- A pointer for teaching positions to a robot: the operator brings its tip to a mark on the work.
- It stands in the middle of a flat aluminium disc, 54 mm across, which has an M4 thread 9 mm deep there. The disc's face is the datum.
- The tip must stand 12 to 20 mm off the face, and be small enough to read against a 3 mm mark.
- Operators touch the work with it: up to 20 N sideways at the tip.
- Indoor use with splashes; it should be cheap to replace after a knock. 4,000 are needed a year.

A bent pointer gets replaced, so this is a bar-turned pin in C45 with two milled flats, blackened against rust.

The body is 6 mm thick and 15 mm long. Its last 5 mm taper to a 2 mm tip, which a 3 mm mark still shows round. Below the shoulder an M4 thread reaches 7 mm into the disc, 2 mm less than the thread's depth, so the pin seats on its shoulder and not on the bottom of the hole.

A relief 1.5 mm long and 3 mm thick lets the thread end cleanly under the shoulder. It is also the weakest section: 20 N x 16.5 mm = 330 N·mm on 2.65 mm³ is 125 MPa, without counting the shoulder's support. C45 yields at nearly three times that.

Two flats take a 5 mm spanner, from 2 to 7 mm above the shoulder. On a round, smooth body, fingers alone can't tighten the pin firmly on its shoulder or be sure to free it after a knock. The flats leave the body 5 mm thick, so the 3 mm relief is still the weakest section.

CAD program (CadQuery, mm):

```python
"""Tool pin."""

import cadquery as cq

LEAD_IN = 0.5
PIN_D = 6
PIN_LENGTH = 15
PIN_THREAD = 7
PIN_RELIEF = 1.5
FLATS, FLATS_FROM, FLATS_TO = 5, 2, 7  # for a spanner: size across, and heights above the shoulder

profile = [
    (0, -PIN_THREAD),
    (2 - LEAD_IN, -PIN_THREAD),
    (2, -PIN_THREAD + LEAD_IN),
    (2, -PIN_RELIEF),
    (1.5, -PIN_RELIEF),
    (1.5, 0),
    (PIN_D / 2, 0),
    (PIN_D / 2, PIN_LENGTH - 5),
    (1, PIN_LENGTH),
    (0, PIN_LENGTH),
]

piece = cq.Workplane("XZ").polyline(profile).close().revolve(360, (0, 0), (0, 1))

flats = (
    cq.Workplane("XY", origin=(0, 0, FLATS_FROM))
    .pushPoints([(0, way * (FLATS + PIN_D) / 2) for way in (1, -1)])
    .rect(2 * PIN_D, PIN_D)
    .extrude(FLATS_TO - FLATS_FROM)
)

result = piece.cut(flats)
```
